At the fan end of a pump motor, one part has to close the frame, carry the shaft's rear bearing and hold the fan's cowl. Counting from the frame's end face along the shaft axis: the frame is 118 mm across without its fins and has a 108.2 mm bore; the 35 mm bearing sits from 4 to 15 mm outside it, backed by a wave washer 1.7 mm high that presses with 60 N; the 15 mm shaft passes out to a fan that starts at 25 mm; and the cowl, 138 mm inside, has its four screw holes at 12.5 mm. Four M5 tie screws pass through this part and along the frame, 49 mm to either side of the shaft axis and 40 mm above and below it, and clamp the two together. Air must flow from the cowl forward along the frame's outside. Gas force on the overhung pump rotor reaches this bearing as at most 245 N sideways, the motor runs warm through whole shifts, and the order is 3,000 a year.

Bearing alignment matters more than strength: 245 N on a 35 × 11 mm seat is only 0.6 N/mm². A 4 mm spigot, 108.24 mm across, therefore enters the frame 0.04 mm tight and centres the bearing seat.

The seat's floor lies at 4 + 11 + 1.7 = 16.7 mm, so the wave washer is pressed to its working height. The hub ends at 20 mm, 5 mm short of the fan. Its 17 mm hole clears the shaft by 1 mm all round.

The plate is no wider than the frame's 118 mm body. Air leaves the cowl through the ring outside it, crossed only by four posts and the ears for the tie screws. The posts reach out to the cowl's inside and take its screws.

With walls of 3 to 5 mm, posts and a hub on one small plate, the part suits pressure die casting in A380, which fills them in one shot. Draft lets it leave the die, and only the spigot, the seat, the joint face and the holes need machining.

The part in build123d (millimetres):

```python
"""Rear shield."""

from build123d import *

DIE_DRAFT = 2
CLEAR = {4: 4.5, 5: 5.5, 6: 6.6}
SPIGOT_H = 4
REAR_BEARING = (15, 21.4, 35, 11)
FRAME_R = 59
STATOR_D = 110
TIE_LUG = 5.4
TIES = [(x, v) for x in (-49, 49) for v in (-40, 40)]
SHIELD_T, SHIELD_HUB, REAR_BEARING_AT, WAVE_H = 5, 20, 4, 1.7
COWL_D = 140
COWL_T = 1
COWL_GAP = 4
COWL_SCREW_AT = 8.5
FRAME_BORE = STATOR_D - 0.2  # shrunk onto the stator; 0.13 is left at 80 C
REAR_BORE = FRAME_BORE - 1.6  # the stator lands on the step
SPIGOT_R, REAR_SPIGOT_R = [(bore + 0.04) / 2 for bore in (FRAME_BORE, REAR_BORE)]  # tight: they hold the pump's rotor square


def turned(*outline):
    """A solid about z from its half section (r, z)."""
    with BuildPart() as part:
        with BuildSketch(Plane.XZ):
            Polygon(*outline, align=None)
        revolve(axis=Axis.Z)
    return part.part


def ears(places, radius):
    """Round-ended lugs that run toward the centre."""
    with BuildSketch() as lugs:
        for x, y in places:
            SlotCenterPoint((0.9 * x, 0.9 * y), (x, y), 2 * radius)
    return lugs.sketch


def shield_casting(stock=0):
    spigot, seat, floor = REAR_SPIGOT_R + stock, REAR_BEARING[2] / 2 - stock, REAR_BEARING_AT + REAR_BEARING[3] + WAVE_H - stock
    lean = 1.4 * stock
    with BuildPart() as casting:
        add(turned((seat, 0), (50.5, 0), (51, -SPIGOT_H), (spigot, -SPIGOT_H), (spigot + lean, -stock), (FRAME_R, -stock), (FRAME_R - 0.2, 3.5),
                   (23.5, 3.5), (22, 5), (21.5, SHIELD_HUB), (8.5, SHIELD_HUB), (8.8, floor), (seat - lean, floor)))
        with BuildSketch(Plane.XY.offset(-stock)):  # ears for the tie screws
            add(ears(TIES, TIE_LUG))
            with PolarLocations(FRAME_R, 4):
                Rectangle(12, 9)
            Circle(FRAME_R - 2, mode=Mode.SUBTRACT)
        extrude(amount=SHIELD_T + stock, taper=DIE_DRAFT)
        with BuildSketch(Plane.XY.offset(-stock)):  # posts for the cowl
            with PolarLocations(COWL_D / 2 - 3, 4):
                Rectangle(9, 11)
            Circle(COWL_D / 2 - COWL_T, mode=Mode.INTERSECT)
        extrude(amount=18 + stock, taper=0.6)
    return casting.part


def cowl_screws():
    return [Rot(Z=a) * Pos(COWL_D / 2, 0, COWL_SCREW_AT) * Rot(Y=90) for a in range(0, 360, 90)]


with BuildPart() as shield:
    add(shield_casting())
    with Locations(TIES):
        Hole(CLEAR[5] / 2)
    with Locations([Pos(Z=COWL_GAP) * place for place in cowl_screws()]):
        Hole(2, 10)

result = shield.part
```
